Job: pass the torque of an exoskeleton's joint drive from its torque sensor to the next leg link, up to 53 N m both ways. Eight a year, dry indoor use, mass matters.

Datum: the joint axis, with z outward from the piece's inner face.

- Sensor: 70 mm in diameter, z = 5 to 15. Eight M4 threads on a 63 mm circle face inward, the first at 22.5°. A 22 mm boss points inward at the centre.
- Link fitting: seats 53 mm from the axis, with two M5 screws at ±16 mm and two 4 mm dowels at ±5 mm, in a row at z = 13.5.
- Fixed half: 96 mm in diameter, from z = 19 outward. Its stop lug, at radius 41.5, is 8 mm wide and reaches in to z = 4; the lug's root is 9 mm wide down to z = 14, and its round ends reach 29° past the lug's faces, 4° short of the groove's end when the lug touches a buffer.
- Rubber buffers, 24 mm long and 10 mm high with round backs of 5 mm radius, need seats. Their faces lie 70° either side of the direction opposite the link.

The piece is a 96 mm disc, matching the fixed half, with a flat 48 mm wide saddle for the link. It is 18.5 mm thick, which leaves 0.5 mm to the fixed half.

A 70 mm seat, bored to H7, centres the sensor. The 5 mm wall under it takes eight countersunk M4 screws from the inner face, and a 26 mm hole clears the boss.

The lug runs in a groove 10 mm wide, which clears its 9 mm root. The groove goes down to z = 3, 1 mm below the lug. Its ends have a 5 mm radius to fit the buffers' backs, whose tops come to z = 13, so the root passes over them and meets the groove's end as a dead stop. At 53 N m that is 53 / 0.0415 = 1.3 kN, taken where the groove runs out into solid metal.

Only 1.5 mm of wall remains on each side of the groove. I mill it from 7075-T6 plate for strength at low mass.

CAD program (OpenSCAD, mm):

```openscad
// Output arm.

$fn = 192;
eps = 0.01;

PITCH_M5 = 0.8;
CORE_M5 = 4.2;
CLEAR_M4 = 4.5;
SINK = 2.24;  // head of an ISO 10642 screw, in thread diameters
LEAD_IN = 0.5;
DOWEL_D = 4;
DOWEL_PRESS = 3.98;
DOWEL_HOLE = 5.5;
REAM_STOCK = 0.2;

DRUM_D = 96;
ARM_WALL = 5;
ARM_W = 18.5;
ARM_HOLE_D = 26;
// the flat that takes the link's fitting
SADDLE_Y = 53;
SADDLE_L = 48;
SADDLE_R = 6;
LINK_PLANE = 22;
ROW_OFFSET = 8.5;
SADDLE_SCREWS = [-16, 16];
SADDLE_DOWELS = [-5, 5];
SADDLE_THREAD = 9.5;
TORQUE_D = 70;
TORQUE_RIM_SCREWS = ring_of(63, 8, 22.5);
STOP_R = 41.5;
STOP_SWEEP = 70;
STOP_GROOVE_W = 10;
STOP_FLOOR_Z = 3;
BUFFER_L = 24;
BUFFER_SWEEP = (BUFFER_L - STOP_GROOVE_W / 2) / STOP_R * 180 / PI;

// Evenly spaced points on a bolt circle.
function ring_of(pcd, count, start = 0) =
    [for (k = [0 : count - 1]) let (a = start + 360 * k / count)
        pcd / 2 * [cos(a), sin(a)]];

function polar(r, a) = r * [cos(a), sin(a)];

module disc(d, z0, z1) {
    translate([0, 0, z0])
        cylinder(d = d, h = z1 - z0);
}

module drilled(d, depth) {
    disc(d, -depth, eps);
}

// Blind threads, drilled three pitches deeper.
module tapped_m5(depth) {
    drilled(5, depth);
    drilled(CORE_M5, depth + 3 * PITCH_M5);
}

// Blind dowel holes, drilled 0.6 deeper.
module reamed(d, depth) {
    drilled(d, depth);
    drilled(DOWEL_D - REAM_STOCK, depth + 0.6);
}

module countersunk(d, mouth) {
    depth = (mouth - d) / 2;
    translate([0, 0, -depth])
        cylinder(r1 = d / 2, r2 = mouth / 2 + eps, h = depth + eps);
}

module led_in(d) {
    countersunk(d, d + 2 * LEAD_IN);
}

// A drum with its saddle below the axis.
module drum_outline() {
    offset(r = -SADDLE_R) offset(delta = SADDLE_R) {
        circle(d = DRUM_D);
        translate([-SADDLE_L / 2, -SADDLE_Y])
            square([SADDLE_L, SADDLE_Y]);
    }
}

module saddle_holes() {
    for (x = SADDLE_SCREWS)
        translate([x, 0, 0]) tapped_m5(SADDLE_THREAD);
    for (x = SADDLE_DOWELS)
        translate([x, 0, 0]) reamed(DOWEL_PRESS, DOWEL_HOLE);
}

// The groove for the fixed half's lug, with the seat of a buffer at each end.
module stop_groove() {
    half = STOP_SWEEP + BUFFER_SWEEP;
    first = 90 - half;
    last = 90 + half;
    r = STOP_GROOVE_W / 2;
    steps = 120;
    polygon(concat(
        [for (i = [1 : steps - 1]) polar(STOP_R + r, first + 2 * half * i / steps)],
        [for (t = [0 : 5 : 180]) polar(STOP_R, last) + polar(r, last + t)],
        [for (i = [1 : steps - 1]) polar(STOP_R - r, last - 2 * half * i / steps)],
        [for (t = [180 : 5 : 360]) polar(STOP_R, first) + polar(r, first + t)]
    ));
}

difference() {
    linear_extrude(ARM_W) drum_outline();

    disc(TORQUE_D, ARM_WALL, ARM_W + eps);  // H7, for the torque sensor
    disc(ARM_HOLE_D, -eps, ARM_WALL + eps);
    translate([0, 0, ARM_W]) led_in(TORQUE_D);
    rotate([180, 0, 0]) led_in(ARM_HOLE_D);

    translate([0, 0, STOP_FLOOR_Z])
        linear_extrude(ARM_W - STOP_FLOOR_Z + eps) stop_groove();

    for (p = TORQUE_RIM_SCREWS)
        translate(p) rotate([180, 0, 0]) {
            drilled(CLEAR_M4, ARM_WALL + eps);
            countersunk(CLEAR_M4, 4 * SINK);
        }

    translate([0, -SADDLE_Y, LINK_PLANE - ROW_OFFSET])
        rotate([90, 0, 0]) saddle_holes();
}
```
